Free-rolling wheel for the cart of a school robot kit; two per kit, 100,000 a year.

The wheel turns together with a plain 2 mm steel wire axle, chamfered 0.3 mm at its ends. Pupils push it on and pull it off by hand, and 80 N is the most they should need.

Taking the axle's end as zero:

- the tread's middle is 2 mm inboard;
- the deck's edge is 12.5 mm inboard, and the wheel must stay clear of it;
- nothing may stand more than 7 mm outboard, or the robot won't fit its tray.

The axle runs 22.5 mm above the floor. The wheel must come to the same place on the axle each time, without measuring. It rolls on tables and floors at walking-toy speed. Load is normally under 1 N, with up to 28 N when a thumb presses the battery in.

A blind bore settles the position: the child pushes until the axle meets the floor of the hole, 6.5 mm deep. The 1.2 mm of plastic beyond it also covers the wire's end.

If the whole bore gripped, it would take far more than a hand. So only the last 1.8 mm of straight wire is held, in 1.92 mm. The rest, at 2.05 mm or a little more, keeps the wheel square. I expect about 55 N to seat it, and that needs testing over the tolerance.

PP suits a press fit that is made again and again. The wheel is moulded 45 mm across and 5 mm wide, parted in the middle of the tread. Six spokes, 2 x 3 mm, join a 4 mm deep rim to a 6 mm hub. The rim is cored from the inner side so that it doesn't sink. The hub's inner end stays 6 mm clear of the deck, and its outer end stands only 1.2 mm beyond the axle.

CAD program (OpenSCAD, mm):

```openscad
// Wheel. The rim's outer face is z = 0.

$fn = 144;
eps = 0.01;

ROD_CHAMFER = 0.3;
PRESS_BORE = 1.92;
LEAD_IN = 0.3;
GRIP_L = 1.8;  // a push-on piece grips a plain rod over this length only, so that a hand can seat it
RELIEF_BORE = 2.05;
DRAFT = 1;
FINE_DRAFT = 0.6;
AXLE_L = 100;
WHEEL_D = 45;
WHEEL_W = 5;
WHEEL_RIM = 4;
WHEEL_X = 50.5;
SPOKES = 6;
SPOKE_W = 2;
SPOKE_T = 3;
WHEEL_HUB_D = 6;
WHEEL_HUB_IN = 7;
WHEEL_HUB_OUT = 0.7;

rim = WHEEL_D / 2;
inner = WHEEL_D / 2 - WHEEL_RIM;
lean = WHEEL_W / 2 * tan(DRAFT);
middle = -WHEEL_W / 2;
hub = WHEEL_HUB_D / 2;
gripped = GRIP_L + ROD_CHAMFER;

// Rounds the outer corners of a profile.
module round_corners(radius) {
    offset(r = radius, $fn = 24) offset(delta = -radius) children();
}

// How much a drafted pin or shaft gains in diameter over this length.
function widening(length) = 2 * length * tan(FINE_DRAFT);

// A bore for a rod, from its mouth at z = 0: a lead-in, a length that only guides, and one that grips
module rod_socket(relief, grip) {
    loose = RELIEF_BORE / 2;
    tight = PRESS_BORE / 2;
    rotate_extrude()
        polygon([
            [0, -eps], [tight + LEAD_IN, -eps], [tight + LEAD_IN, 0],
            [loose + widening(relief) / 2, LEAD_IN], [loose, relief - 0.1], [tight, relief],
            [tight, relief + grip], [0, relief + grip]
        ]);
}

module rim_section() {
    core_h = WHEEL_W - 1.6;
    core_top = 1.4 / 2 - core_h * tan(2 * DRAFT);
    difference() {
        round_corners(0.4)
            polygon([
                [inner + lean, 0], [inner, middle], [inner + lean, -WHEEL_W],
                [rim - lean, -WHEEL_W], [rim, middle], [rim - lean, 0]
            ]);
        // cores the rim
        translate([rim - WHEEL_RIM / 2, -WHEEL_W])
            polygon([
                [-0.7, -eps], [0.7, -eps], [0.7, 0],
                [core_top, core_h], [-core_top, core_h], [-0.7, 0]
            ]);
    }
}

module hub_section() {
    polygon([
        [0, WHEEL_HUB_OUT], [0, -WHEEL_HUB_IN], [hub - 0.4, -WHEEL_HUB_IN],
        [hub, middle], [hub - 0.2, WHEEL_HUB_OUT]
    ]);
}

// A spoke along x, with draft to both sides of the mould's parting and rounded outer edges.
module spoke() {
    side = SPOKE_W / 2;
    edge = side - SPOKE_T / 2 * tan(DRAFT);
    translate([hub / 2, 0, 0])
        rotate([90, 0, 90])
            linear_extrude(height = inner + 1 - hub / 2)
                round_corners(0.3)
                    polygon([
                        [side, 0], [edge, SPOKE_T / 2], [-edge, SPOKE_T / 2],
                        [-side, 0], [-edge, -SPOKE_T / 2], [edge, -SPOKE_T / 2]
                    ]);
}

module wheel() {
    difference() {
        union() {
            rotate_extrude() {
                rim_section();
                hub_section();
            }
            for (i = [0 : SPOKES - 1])
                translate([0, 0, middle])
                    rotate([0, 0, i * 360 / SPOKES])
                        spoke();
        }
        translate([0, 0, -WHEEL_HUB_IN])
            rod_socket(WHEEL_HUB_IN - WHEEL_X + AXLE_L / 2 - gripped, gripped);  // the axle stops on its floor
    }
}

wheel();
```
